- Purpose: hang one rear corner of a cloth laundry bag from the top of a frame leg.
- The leg is a 16 mm round tube. Along it, 15 mm is free between a crossbar below and a soft end cap above; the cap is 18.4 mm across and already fitted.
- The bag's corner seam lies 63.4 mm from the leg's axis, measured level. From there the bag's hemmed rim runs on, 18.6 mm high, and can be sewn to.
- The bag's rim must never be what stops the frame from opening; a separate strap does that.
- Load: 22 N down when the cart is overfilled and nothing else helps to carry the bag. As the pull is nearly level, allow 90 N along it.
- Damp washing; two per cart, 100,000 a year.

White woven tape, 15 mm wide and 1 mm thick, fills the free length between crossbar and cap, so the loop can't wander along the leg. Doubled, it carries 90 N over 2 x 15 mm², which is 3 N/mm².

The tape turns round the leg as an eye. Its two layers come together 20 mm before the corner seam, so the eye is long and can be opened by hand to pass the 18.4 mm cap.

The reach from the leg's axis to the corner seam is 65.4 mm. That is 2 mm more than the distance to span, and this slack keeps the rim from stopping the frame.

Beyond the corner both layers run on for 25 mm, which gives the seam on the hem some length. The whole loop takes about 210 mm of tape, cut straight from the roll and folded, with no shaped pieces.

The part in OpenSCAD (millimetres):

```openscad
// Back loop.

$fn = 96;

LEAN = 34.5;  // each leg, from the vertical
PIVOT_Z = 478;
LEG_D = 16;
OUTER_Y = 212;
BAR_AT = 393;  // pivot to each crossbar
BAR_D = 10;
TAPE_T = 1;
LOOP_W = 15;
LOOP_LAP = 25;  // the seam on the hem, from the bag's corner seam inward
LOOP_NECK = 20;  // how far the eye is closed before the seam
LOOP_EASE = 2;  // a loop's spare reach, so that the spread strap stops the frame before the rim is taut
SEAM = 10;
SIDE_TOP = 424;
END_TOP = 330;
HEM_TOP = BAR_AT + BAR_D / 2 + LOOP_W;
RIM_Y = END_TOP / 2;
UP = [sin(LEAN), 0, cos(LEAN)];

// A point on a leg whose tip leans to the front (+x); this loop's own leg mirrors it to the rear, at the same distances.
function on_leg(up) = [0, 0, PIVOT_Z] + UP * up;

function full_turn(angle) = (angle % 360 + 360) % 360;

// The direction from a stop's centre to the straight run between stops a and b.
function right(a, b) =
    let (run = b[0] - a[0])
    atan2(run.y, run.x) - acos((a[1] - b[1]) / norm(run));

// One edge of a tape, drawn taut round [centre, radius]; a positive radius turns it left, and its ends have 0.
// It lies on the tape's centre line, or to the right of it by side.
function course(stops, side = 0) =
    let (
        last = len(stops) - 1,
        runs = [for (i = [0 : last - 1]) right(stops[i], stops[i + 1])]
    )
    [
        for (i = [0 : last])
        let (
            c = stops[i][0],
            r = stops[i][1],
            start = runs[max(i - 1, 0)],
            end = runs[min(i, last - 1)],
            turn = r > 0 ? full_turn(end - start) : -full_turn(start - end),
            steps = ceil(abs(turn) / 360 * $fn)
        )
        for (k = [0 : steps])
        let (angle = start + turn * k / max(steps, 1))
        c + (r + side) * [cos(angle), sin(angle)]
    ];

// Seen along the leg, x runs toward the bag's corner and y in from the leg's axis.
function loop_course(leg_y, side = 0) =
    let (
        eye = (LEG_D + TAPE_T) / 2,
        // it reaches aslant from the leg to the sewn rim's corner, but is drawn straight here
        corner = norm([
            leg_y - RIM_Y + SEAM,
            on_leg(HEM_TOP - LOOP_W / 2).x - SIDE_TOP / 2 + SEAM
        ]) + LOOP_EASE,
        under = eye - TAPE_T - 0.05
    )
    course([
        [[corner + LOOP_LAP, eye], 0],
        [[0, 0], eye],
        [[corner - LOOP_NECK, under - 8], -8],
        [[corner + LOOP_LAP, under], 0]
    ], side);

width = LOOP_W;
thickness = TAPE_T;

outer = loop_course(OUTER_Y, thickness / 2);
inner = loop_course(OUTER_Y, -thickness / 2);

linear_extrude(height = width, center = true)
    polygon(concat(outer, [for (i = [len(inner) - 1 : -1 : 0]) inner[i]]));
```
